Twelve of these a year hold the magnetic torque rods of a small satellite, one at each end of a rod.

The rod is a nickel-iron core, 5.6 mm across and 62 mm long. Its winding, 11 mm across, covers the middle 49 mm, so 6.5 mm of core is bare at each end. The core's axis lies 10 mm above a flat aluminium deck, 6 mm thick, that can be drilled and reached from its other side. The battery begins 18 mm above the deck.

Rod and winding weigh 30 g and see 15 g at launch: 4.5 N, shared by two supports. The rod must not rattle, and nothing near it may disturb its field.

With about 2 N on each support, strength decides nothing; the magnetic field and the room do. Steel would draw the rod's field, so the piece is 6061 aluminium. It is milled in profile, reamed and faced.

It is 6 mm thick, which leaves 0.5 mm to the winding when its outer face is flush with the core's end. It stands 15 mm high and 12 mm wide, 3 mm short of the battery, with its two upper corners rounded to 4 mm.

The 5.7 mm bore leaves a 0.05 mm gap all round the core for adhesive, which stops any rattle. A small lead-in helps the core enter. One M2.5 thread, 5.5 mm deep in the foot, takes a screw from the deck's far side and ends 1.6 mm below the bore. One screw is enough, because the bonded rod ties both supports together and keeps them from turning.

The part in CadQuery (millimetres):

```python
"""Saddle. Origin on the core's axis, midway through the thickness; y points up, and the deck lies at y = -10."""

import cadquery as cq

CORE_D = 5.7
SADDLE = (12, 6, 15)
CORE_H = 10

width, thickness, height = SADDLE
saddle = (
    cq.Workplane("XY")
    .center(0, height / 2 - CORE_H)
    .box(width, height, thickness)
    .edges("|Z and >Y")
    .fillet(4)
)
saddle = saddle.faces(">Z").workplane(origin=(0, 0, 0)).cskHole(CORE_D, CORE_D + 0.6, 90)
saddle = saddle.faces("<Y").workplane(origin=(0, 0, 0)).hole(2.5, 5.5)

result = saddle
```
